A coil spring pulls two valve plates together. It pushes on the far plate's cup and needs something fixed to the near plate to push back on. Please design that something.

Datum is the near plate's inner face. That plate is 7.8 mm thick, and nothing may pierce its outer face, which holds vacuum. The cup's floor, with a 16 mm hole, ends at 5.2 mm. The spring stands on it and reaches to 19.5 mm when the valve is shut, pressing with 140 N. It is 28 mm outside, of 2.5 mm wire, in a cup bored 29 mm.

As the plates close up, your part moves 1.8 mm further out. A fixed sealing face that the whole pack slides past lies at 24 mm. The part must come off for service. It works in ultra-high vacuum at up to 150 °C.

The part is a headed post, turned from 304, that stands on the near plate and is held by one central M4 screw. The screw goes into a blind hole, so the plate's outer face stays whole. It must be a vented screw, bored through, or the air shut in under its tip would leak into the vacuum for days. Silver plating keeps its thread from seizing in the bake, so that the post still comes off.

The 12 mm shank leaves 2 mm all round in the cup's hole. The head starts at 19.5 mm, where the spring ends, and is 28 mm across. That covers the coils and still clears the 29 mm bore.

The head is 1.5 mm thick. The coil presses 6.75 mm out from the shank, so the stress at its root is 6 × (140 × 6.75/(2π × 6))/1.5² = 67 MPa.

The top is at 21 mm. With the 1.8 mm of movement it passes the sealing face with 1.2 mm to spare. An 8 mm counterbore, 5.5 mm deep, sinks the screw's head and its lock washer below that top.

The model, in CadQuery:

```python
"""Spring retainer."""

import cadquery as cq

SEAT_Y = 16
LOCK_D = 8
CUP_L = 20
CUP_FLOOR = 1.2
SPRING_D = 28
SPRING_L = 14.3
SPRING_FOOT = SEAT_Y - CUP_L + CUP_FLOOR
RETAINER_D = 12
RETAINER_T = 1.5
RETAINER_GRIP = 15.5
RETAINER_L = LOCK_D + SPRING_FOOT + SPRING_L + RETAINER_T
RETAINER_OUT = [(RETAINER_D / 2, 0), (RETAINER_D / 2, RETAINER_L - RETAINER_T), (SPRING_D / 2, RETAINER_L - RETAINER_T), (SPRING_D / 2, RETAINER_L)]
RETAINER_IN = [(2.25, 0), (2.25, RETAINER_GRIP), (4, RETAINER_GRIP), (4, RETAINER_L)]

result = (
    cq.Workplane("XZ")
    .polyline(RETAINER_OUT + RETAINER_IN[::-1])
    .close()
    .revolve(360, (0, 0, 0), (0, 1, 0))
)
```
